Pupils push this wheel onto a gearbox shaft by hand, and it must then stay on, carry 25 N at the tread's middle plane and pass on 0.08 N m. With that plane as datum, outward positive, the acetal shaft's tip is at −9.2 and the gearbox face at −18.2; the shaft is 5.4 mm round at the gearbox and 5.2 at the tip, with flats over the last 6.5 mm, 3.7 apart over the last 3, and two screw heads, 5.6 mm across, reach to −12.8 at 22.3 mm from the axis. A hollow rubber tyre, 66 mm across and 26 wide, goes round it with beads of 47.4 mm bore and 2.6 mm width, whose outer faces lie at ±11.2; 80,000 wheels a year.

The hub does two jobs that I keep apart. A close socket, with 0.04 mm of play, carries torque on the flats and the wheel's moment along its 8.5 mm depth. Two lands, only 0.4 mm wide and 0.12 mm tight, spring the hub open and hold it on; I estimate 40 N, to be tested. The hub ends 0.5 mm from the gearbox, so a hard side knock lands there too.

ABS is springy enough for that and moulds well. Two slides form the tyre seats, which are undercut: 49.4 mm across, 2.6 mm wide, between a 52 mm flange and a lower rib. The beads stretch 4 % onto them.

Five spokes join the barrel to a cap and a wider hub root. They are cored from behind to 1.5 mm walls, since solid ones would sink and cool slowly. A ledge inside the barrel stiffens it where the spokes land. Behind the spokes the barrel is open, which gives the screw heads room. Each spoke has a small dimple.

The part in CadQuery (millimetres):

```python
"""Rim."""

import math
import cadquery as cq

WHEEL_Y = 67  # half the track; the rims pass the mount screws' heads by 1
MOTOR_Y = 30  # inner face of each gearbox
INNER_T, OUTER_T = 8.6, 10.2  # depths of the two halves
DRAFT = 0.6
CLOSE_PLAY = 0.04  # round the shaft in the wheel
LEAD_IN = 0.3
SHAFT_D = 5.4
SHAFT_FLATS = 3.7
SHAFT_OUT = 9
FLATS_L = 6.5
GRIP_L = 3  # the shaft has draft all along, but its flats are parallel where they are gripped
RIM_D, RIM_W, FLANGE_T = 52, 25.2, 1.4
SEAT_D, BEAD_W = 49.4, 2.6
BEAD_RIB_D, BEAD_RIB_T = 51.2, 1.2
LIP_BORE, LIP_DEPTH, BARREL_BORE = 48.8, 0.8, 46.8
LEDGE_BORE, LEDGE_Z, LEDGE_T = 43.4, 2.5, 1.4
SPOKES, SPOKE_TIP_W, VALLEY_R, VALLEY_FILLET = 5, 5.4, 10.8, 5
SPOKE_Z_HUB, SPOKE_Z_TIP, SPOKE_EDGE_R, SPOKE_WALL = 10.4, 7.4, 0.6, 1.5
DIMPLE_R, DIMPLE_D, DIMPLE_DEPTH = 15, 1.3, 0.5
WELL_D, WELL_FLOOR_D = 18.4, 16
HUB_CAP_D, HUB_CAP_Z, HUB_D = 8.6, 7.6, 9.4
ROOT_DS, ROOT_Z = (14.6, 13.6), -3.5  # the hub's wider root, behind the spokes
ROOT_WALL = 1.2  # it is cored from the well
HUB_GAP, HUB_CORE = 0.5, 3.4
LAND_W, LAND_GRIP = 0.4, 0.12  # a land on each flat of the socket, tighter than the mouldings scatter and narrow enough to bed in
RIM_DRAFT = 1
PARTING_Y = MOTOR_Y + INNER_T
SHAFT_OUTER = OUTER_T + SHAFT_OUT
WHEEL_Z = WHEEL_Y - PARTING_Y
HUB_END = OUTER_T + HUB_GAP - WHEEL_Z


def polar(radius, angle):
    return radius * math.cos(math.radians(angle)), radius * math.sin(math.radians(angle))


def slope(angle):
    return math.tan(math.radians(angle))


def outline(points):
    return cq.Sketch().polygon([*points, points[0]])


def turned(profile):
    """A profile of radii and heights, revolved about the wheel's axis."""
    return cq.Workplane("XZ").placeSketch(profile).revolve(360, (0, 0, 0), (0, 1, 0))


def shank_d(from_tip):
    """The output shaft has its nominal size where it leaves the case."""
    return SHAFT_D - 2 * slope(DRAFT) * (SHAFT_OUT - from_tip)


def flats_apart(from_tip):
    return SHAFT_FLATS + 2 * slope(DRAFT) * max(from_tip - GRIP_L, 0)


def star_outline():
    tip = BARREL_BORE / 2 + 0.6
    tip_r, tip_angle = math.hypot(tip, SPOKE_TIP_W / 2), math.degrees(math.atan2(SPOKE_TIP_W / 2, tip))
    corners = ((tip_r, -tip_angle), (tip_r, tip_angle), (VALLEY_R, 180 / SPOKES))
    star = outline([polar(r, a + k * 360 / SPOKES) for k in range(SPOKES) for r, a in corners])
    return star.vertices().filter(lambda v: math.hypot(v.X, v.Y) < VALLEY_R + 1).fillet(VALLEY_FILLET)


def spoke_height(radius):
    """The spokes' faces fall from the well to the barrel."""
    return SPOKE_Z_HUB - (SPOKE_Z_HUB - SPOKE_Z_TIP) * (2 * radius - WELL_D) / (BARREL_BORE - WELL_D)


def spoke_cone(below=0):
    return turned(outline([(0, 0), (RIM_D / 2, 0), (RIM_D / 2, spoke_height(RIM_D / 2) - below), (0, spoke_height(0) - below)]))


def spoke_pocket():
    """The spokes are cored from behind."""
    inner, outer = WELL_FLOOR_D / 2, LEDGE_BORE / 2 - 0.5
    valley_x, valley_y = polar(VALLEY_R, 180 / SPOKES)
    flank = (valley_y - SPOKE_TIP_W / 2) / (BARREL_BORE / 2 - valley_x)
    half = [valley_y - flank * (r - valley_x) - SPOKE_WALL for r in (inner, outer)]
    plan = (
        outline([(inner, -half[0]), (outer, -half[1]), (outer, half[1]), (inner, half[0])])
        .circle(WELL_D / 2 + 1, mode="s")
        .vertices()
        .fillet(0.6)
    )
    return (
        cq.Workplane("XY", origin=(0, 0, LEDGE_Z))
        .placeSketch(plan)
        .extrude(SPOKE_Z_HUB - LEDGE_Z, taper=RIM_DRAFT)
        .intersect(spoke_cone(SPOKE_WALL))
    )


def wheel_socket(floor):
    """A close fit on the TT shaft: its walls carry the torque and the wheel's moment, its round mouth bears on the shank,
    and two narrow lands spring the hub open and hold it on with about 40 N."""
    flat, entry, land = (SHAFT_FLATS + CLOSE_PLAY) / 2, (flats_apart(FLATS_L) + CLOSE_PLAY) / 2, (SHAFT_FLATS - LAND_GRIP) / 2
    mouth = (shank_d(floor - HUB_END) + CLOSE_PLAY) / 2
    shank = turned(outline([(0, HUB_END), (mouth, HUB_END), ((shank_d(0) + CLOSE_PLAY) / 2, floor), (0, floor)]))
    flats = (
        cq.Workplane("YZ")
        .polyline([(flat, floor), (flat, floor - GRIP_L), (entry, floor - FLATS_L + LEAD_IN),
                   (entry + LEAD_IN, floor - FLATS_L), (SHAFT_D, floor - FLATS_L), (SHAFT_D, floor)])
        .close()
        .extrude(SHAFT_D, both=True)
        .mirror("XZ", union=True)
    )
    lands = (
        cq.Workplane("YZ")
        .polyline([(land, floor), (land, floor - GRIP_L + LEAD_IN), (entry, floor - GRIP_L - LEAD_IN), (entry, floor)])
        .close()
        .extrude(LAND_W / 2, both=True)
        .mirror("XZ", union=True)
    )
    lead_in = turned(outline([(0, HUB_END), (mouth + LEAD_IN, HUB_END), (mouth - 0.1, HUB_END + LEAD_IN + 0.1), (0, HUB_END + LEAD_IN + 0.1)]))
    return shank.cut(flats).cut(lands).union(lead_in)


face, seat, bore, lean = RIM_W / 2, SEAT_D / 2, BARREL_BORE / 2, slope(RIM_DRAFT)
rib = face - FLANGE_T - BEAD_W
edge = [(seat, rib - BEAD_RIB_T - 0.4), (BEAD_RIB_D / 2, rib - BEAD_RIB_T), (BEAD_RIB_D / 2, rib - 0.2), (seat, rib),
        (seat, face - FLANGE_T), (RIM_D / 2, face - FLANGE_T + 0.1), (RIM_D / 2, face), (LIP_BORE / 2, face),
        (LIP_BORE / 2 - 0.1, face - LIP_DEPTH), (bore, face - LIP_DEPTH)]
ledge = [(bore - lean * (face - LEDGE_Z), LEDGE_Z), (LEDGE_BORE / 2, LEDGE_Z),
         (LEDGE_BORE / 2 + 0.1, LEDGE_Z - LEDGE_T), (bore - lean * face, LEDGE_Z - LEDGE_T)]
floor, shoulder, post = LEDGE_Z + SPOKE_WALL, SHAFT_OUTER - WHEEL_Z, HUB_CAP_D / 2 + 0.1
flare = (WELL_D - WELL_FLOOR_D) / 2 / (SPOKE_Z_HUB - floor)

# five spokes, rounded along their flanks and valleys
rim = (
    cq.Workplane("XY", origin=(0, 0, LEDGE_Z))
    .placeSketch(star_outline())
    .extrude(face - LEDGE_Z, taper=RIM_DRAFT)
    .intersect(spoke_cone())
    .edges()
    .filter(lambda e: e.BoundingBox().zmin > LEDGE_Z + 1 and SPOKE_TIP_W < e.Length() < WELL_D)
    .fillet(SPOKE_EDGE_R)
)

well = (
    outline([(0, floor), (WELL_FLOOR_D / 2, floor), (WELL_FLOOR_D / 2 + flare * (face - floor), face), (0, face)])
    .vertices()
    .filter(lambda v: v.X > 1 and v.Y < floor + 0.01)
    .fillet(1)
)
rim = (
    rim.cut(turned(well))
    .edges("%CIRCLE")
    .filter(lambda e: abs(2 * e.radius() - WELL_D) < 0.01)
    .fillet(SPOKE_EDGE_R)
)

pocket = spoke_pocket()
for k in range(SPOKES):
    rim = rim.cut(pocket.rotate((0, 0, 0), (0, 0, 1), k * 360 / SPOKES))

dimple = cq.Solid.makeCone(DIMPLE_D / 4, DIMPLE_D * 3 / 4, 2 * DIMPLE_DEPTH)
rim = rim.cut(
    cq.Workplane("XY", origin=(0, 0, spoke_height(DIMPLE_R) - DIMPLE_DEPTH))
    .polarArray(DIMPLE_R, 0, 360, SPOKES)
    .eachpoint(lambda loc: dimple.moved(loc), True)
)

# barrel with flanges, bead seats and a stiffening ledge
barrel = (
    outline([*edge, *ledge, *[(r, -z) for r, z in reversed(edge)]])
    .vertices()
    .filter(lambda v: abs(v.Y) > face - 0.01)
    .fillet(0.5)
)
rim = rim.union(turned(barrel))

# hub with its wider root, and its cap in the well
hub = (
    outline([(0, HUB_END), (HUB_D / 2, HUB_END), (HUB_D / 2 + lean * (ROOT_Z - HUB_END), ROOT_Z), (ROOT_DS[1] / 2, ROOT_Z), (ROOT_DS[0] / 2, LEDGE_Z),
             (post, LEDGE_Z), (post, floor), (HUB_CAP_D / 2, HUB_CAP_Z), (0, HUB_CAP_Z)])
    .vertices()
    .filter(lambda v: v.X > 1 and not ROOT_Z + 1 < v.Y < HUB_CAP_Z - 1)
    .fillet(0.5)
)
rim = rim.union(turned(hub))

# the well runs on into that root
bottom = ROOT_Z + SPOKE_WALL
groove = (
    outline([(post, floor), (post + lean * (floor - bottom), bottom), (ROOT_DS[1] / 2 - ROOT_WALL + 0.1, bottom), (ROOT_DS[0] / 2 - ROOT_WALL + 0.1, floor)])
    .vertices("<Y")
    .fillet(0.4)
)
rim = rim.cut(turned(groove))

rim = rim.cut(wheel_socket(shoulder))
core = (
    cq.Workplane("XY", origin=(0, 0, shoulder))
    .circle(HUB_CORE / 2)
    .extrude(HUB_CAP_Z - SPOKE_WALL - shoulder, taper=DRAFT)
)
result = rim.cut(core)
```
